This screw closes a small table clamp by hand.

- It runs in an M6 thread through a lug 12.5 mm thick. The clamp's upper jaw is 73.5 mm above the lug's top face.
- Lower end: a hand knob with a hole 5 mm across and 9 mm deep, fixed for good before the screw goes into the lug.
- Upper end: a pad that must turn freely but not fall off. Its socket is 4.9 mm across and 3 mm deep, with a skirt 1.5 mm high below it that can be crimped inward to a 4 mm opening. The pad's face is 6 mm above the socket's mouth.
- It must reach tables as thin as 15 mm.
- Load: 1,300 N of thrust, with about 1.6 N·m at the knob.
- Used indoors with damp hands.
- 1,500 a year.

Since the knob goes on first, the pad's end has to pass up through the lug's thread. The tip is therefore 4.7 mm across, smaller than the M6 thread's core. Behind it a neck 3.6 mm across and 2 mm long takes the crimped skirt. At 1,300 N the neck carries 1,300 / 10.2 = 128 MPa.

The threaded part is 72 mm long. With the knob against the lug, the pad's face stands 67.5 mm above it, which closes on a 6 mm table. As a column free at its top, 64.5 mm long with a 4.8 mm core, the screw buckles at about 3.2 kN.

The lower spigot is knurled to 5.03 mm over 8 mm and pressed into the knob. C45 bar has the strength without heat treatment. The screw is turned against a centre, because it is long and thin, and zinc plated against damp.

The part in CadQuery (millimetres):

```python
"""Clamp screw."""

import cadquery as cq

M6 = 6
EDGE, LEAD = 0.5, 0.7  # chamfers on rims, and on thread starts
SCREW_L = 72
SPIGOT_D, SPIGOT_L, PRESS = 5, 8, 0.03  # knurled into the knob
PIN_D = 3.6
PIN_L = 2
TIP_D = 4.7
TIP_L = 3

spigot_r = (SPIGOT_D + PRESS) / 2
top = SCREW_L + PIN_L + TIP_L

# half section, radius by height
screw = (
    cq.Workplane("XZ")
    .polyline(
        [
            (0, -SPIGOT_L),
            (spigot_r - EDGE, -SPIGOT_L),
            (spigot_r, -SPIGOT_L + EDGE),
            (spigot_r, 0),
            (M6 / 2, 0),
            (M6 / 2, SCREW_L - LEAD),
            (TIP_D / 2, SCREW_L),
            (PIN_D / 2, SCREW_L),
            (PIN_D / 2, SCREW_L + PIN_L),
            (TIP_D / 2, SCREW_L + PIN_L),
            (TIP_D / 2, top - EDGE),
            (TIP_D / 2 - EDGE, top),
            (0, top),
        ]
    )
    .close()
    .revolve(360, (0, 0, 0), (0, 1, 0))
)

result = screw
```
